Three drill-chuck jaws at 120 degrees need a carrier that turns and steadies them. Datum: the surrounding shell's front face, forward positive. Behind it the shell's bore is 31.2 mm, free back to -17.9 round a 20 mm boss. Ahead, a hood has a 37.5 mm bore, then a cone of 20 degrees a side, 18.0 mm across at +33.5 and ending at +33. A 20.94 mm screw head travels inside from -4 to +22.2. The jaws slide along the cone, 5.9 mm thick, with wings 8 mm wide reaching 2.07 mm under it. Open, their rear ends lie at +1.5 and reach 16.9 mm from the axis. Shanks up to 13 mm pass through. A 3 x 6 mm dowel links the carrier to a 3.1 mm notch in the shell at -2.5, midway between two jaws, and carries 3 N m. The hood must not squeeze the carrier. Quantity: 5,000 a year.

The jaws rub on this piece at every change of drill, so it is 16MnCr5, turned, then case-hardened ahead of the pin and ground. Its three tracks are milled on an angle plate, parallel to the cone.

Each slot is 6 mm wide, 0.1 more than the jaw. Beside it run ledges 2.1 mm under the cone, which leave the wings 0.03 mm: they hold the jaws parallel and spread them when the screw pulls back. The slots widen to 6.2 mm at the rear for the grinding wheel and stop short of the end, so about 11 mm of unbroken ring ties the three fingers together.

The seat is 31.19 mm, close in the shell. A 37 mm rim rests on the shell's face, and the cone is ground 0.02 mm under the hood's, which gives 0.03 mm of end play and keeps the slots free. The bore is 21 mm for the screw head and 14 at the nose for the shank. At 3 N m the dowel, pressed into a 2.98 mm hole, sees about 180 N.

The model, in CadQuery:

```python
"""Jaw guide, built along +z from its rear face, which lies 17.9 mm behind the shell's front face, toward the nose.

Names that end in _AT are stations counted from a plane 58.5 mm behind the shell's front face.
"""

import cadquery as cq
from math import cos, radians, sin, tan

EDGE, ROOT_R = 0.4, 0.5  # broken edges, and radii at shoulders
SHELL_BORE_D = 31.2
END_PLAY = 0.1
FLANGE_END_AT = 40.5
SHELL_AT, SHELL_L = 16, 42.5
BAND_END = 27.5
REGISTER_PLAY = 0.01
HOOD_AT, HOOD_L = SHELL_AT + BAND_END, 48.5
MOUTH_L = 0.5
CONE, CONE_NOSE_R = 20, 9  # the jaws' seat: degrees a side, radius in the nose's plane
NOSE_AT = HOOD_AT + HOOD_L
GUIDE_BORE_D = 21
GUIDE_AT = FLANGE_END_AT + END_PLAY
CONE_PLAY = 0.02  # on the diameter: each guide's cone is ground to match its own hood and shell, which then can't squeeze the slots
GUIDE_D, GUIDE_L, TOOL_BORE_D = SHELL_BORE_D - REGISTER_PLAY, NOSE_AT - MOUTH_L - GUIDE_AT, 14
RIM_D, RIM_Z = 37, SHELL_AT + SHELL_L - GUIDE_AT
GUIDE_BORE_L, GUIDE_FLOOR_CHAMFER = 41, 1.5
SLOT_W, SLOT_L, SLOT_DEPTH, SLOT_CORNER_R = 6, 37.5, 13, 2  # along and under the cone, from its front edge
SLOT_RELIEF_W, SLOT_RELIEF_L = 6.2, 17.5  # the slot's rear end, where the wheel runs out
TRACK_W, TRACK_DEPTH, LEDGE_CHAMFER = 8.4, 2.1, 0.3
PIN_D = 3
PIN_Z = RIM_Z - 2.5
PIN_ANGLE = 60
PIN_HOLE_D = PIN_D - 0.02
JAWS = 3
JAW_ANGLES = [k * 360 / JAWS for k in range(JAWS)]
SLOPE = tan(radians(CONE))


def cone_d(at):
    """Diameter of the hood's inner cone, on which the jaws slide, at a station."""
    return 2 * (CONE_NOSE_R + (NOSE_AT - at) * SLOPE)


def cone_at(d):
    """The station at which that cone is d across."""
    return NOSE_AT - (d / 2 - CONE_NOSE_R) / SLOPE


CONE_END_D = cone_d(NOSE_AT - MOUTH_L)


def track_plane(r, z):
    """Tangent to the cone at (r, z): x runs rearward along it, z stands out of it."""
    a = radians(CONE)
    return cq.Plane(origin=(r, 0, z), xDir=(sin(a), 0, -cos(a)), normal=(cos(a), 0, sin(a)))


guide = (
    cq.Workplane("XZ")
    .moveTo(GUIDE_BORE_D / 2 + EDGE, 0)
    .lineTo(GUIDE_D / 2 - EDGE, 0)
    .lineTo(GUIDE_D / 2, EDGE)
    .lineTo(GUIDE_D / 2, RIM_Z - ROOT_R)
    .tangentArcPoint((ROOT_R, ROOT_R))
    .lineTo(RIM_D / 2, RIM_Z)
    .lineTo(RIM_D / 2, cone_at(RIM_D + CONE_PLAY) - GUIDE_AT)
    .lineTo((CONE_END_D - CONE_PLAY) / 2, GUIDE_L)
    .lineTo(TOOL_BORE_D / 2 + EDGE, GUIDE_L)
    .lineTo(TOOL_BORE_D / 2, GUIDE_L - EDGE)
    .lineTo(TOOL_BORE_D / 2, GUIDE_BORE_L)
    .lineTo(GUIDE_BORE_D / 2 - GUIDE_FLOOR_CHAMFER, GUIDE_BORE_L)
    .lineTo(GUIDE_BORE_D / 2, GUIDE_BORE_L - GUIDE_FLOOR_CHAMFER)
    .lineTo(GUIDE_BORE_D / 2, EDGE)
    .close()
    .revolve(360, (0, 0, 0), (0, 1, 0))
)

track = cq.Workplane(track_plane(CONE_END_D / 2, GUIDE_L))
slot = (
    track.workplane(offset=-SLOT_DEPTH)
    .rect(2 * SLOT_L - SLOT_RELIEF_L, SLOT_W)
    .extrude(2 * SLOT_DEPTH)
)
relief = (
    track.workplane(offset=-SLOT_DEPTH)
    .center(SLOT_L - SLOT_RELIEF_L / 2, 0)
    .placeSketch(cq.Sketch().rect(SLOT_RELIEF_L, SLOT_RELIEF_W).vertices().fillet(SLOT_CORNER_R))
    .extrude(2 * SLOT_DEPTH)
)
# the ledges under the jaw's wings
ledges = track.workplane(offset=-TRACK_DEPTH).rect(2 * SLOT_L, TRACK_W).extrude(2 * TRACK_DEPTH)
# their edges clear the wings' roots
ledge_edges = (
    track.workplane(offset=-TRACK_DEPTH)
    .rect(2 * SLOT_L, SLOT_W + 2 * LEDGE_CHAMFER)
    .extrude(-2 * LEDGE_CHAMFER, taper=45)
)
for angle in JAW_ANGLES:
    for cutter in (slot, relief, ledges, ledge_edges):
        guide = guide.cut(cutter.rotate((0, 0, 0), (0, 0, 1), angle))

pin_hole = (
    cq.Workplane("YZ", origin=(0, 0, PIN_Z))
    .circle(PIN_HOLE_D / 2)
    .extrude(RIM_D)
    .rotate((0, 0, 0), (0, 0, 1), PIN_ANGLE)
)

result = guide.cut(pin_hole)
```
